Fitters reach a cable clamp inside a robot's upper arm through an opening in its side, and need a lid for it, 1,500 a year. Measured along the arm from the shoulder axis, the opening runs from 135 to 243 mm and is 96 mm wide. Round it lies a machined face from 110 to 268 mm, 146 mm wide, with M6 threads 60 mm either side of the middle at 124 and 252 mm. A 1 mm rubber gasket goes between. When the arm is swung fully back, the lid's shoulder end passes under a fixed cable duct plate, 10 mm above the machined face. The arm swings at up to 180°/s, and the lid sees dust, splashes and the odd knock, but no working load.

With no working load, the lid only has to stay flat on its gasket and be light, since it rides on a fast arm. I use 3 mm aluminium 5052-H32, laser-cut and painted. At 14.6 x 15.8 x 0.3 cm it weighs about 0.19 kg; steel would be nearly three times that.

It covers the whole machined face, 146 x 158 mm, and so overlaps the opening by 25 mm on every side. That is wide enough for the screws to stand in the rim, with gasket left between them and the opening. The corners have a 5 mm radius, to be kind to hands and paint.

Four 6.6 mm holes match the threads. Lid and gasket take up to 4 mm of the 10 mm under the duct plate, so the screws need button heads: these are 3.3 mm high and pass with 2.7 mm to spare, where 6 mm cap heads could scrape. Four screws make it quick to open, but they are 120 to 128 mm apart, so the seal midway between them should be tried with a splash test.

The model, in OpenSCAD:

```openscad
// Arm hatch.

$fn = 96;

sheet = 3;
clear_m6 = 6.6;
hatch = [[-73, 110], [73, 268]];  // low and high corners
hatch_screws = [for (x = [-60, 60], y = [124, 252]) [x, y]];

thickness = sheet;
radius = 5;
eps = 0.01;

// An outline between two corners, with its own corners rounded.
module rounded(box, r) {
    translate(box[0] + [r, r])
        offset(r = r)
            square(box[1] - box[0] - 2 * [r, r]);
}

difference() {
    linear_extrude(height = thickness)
        rounded(hatch, radius);

    for (p = hatch_screws)
        translate([p[0], p[1], -eps])
            cylinder(d = clear_m6, h = thickness + 2 * eps);
}
```
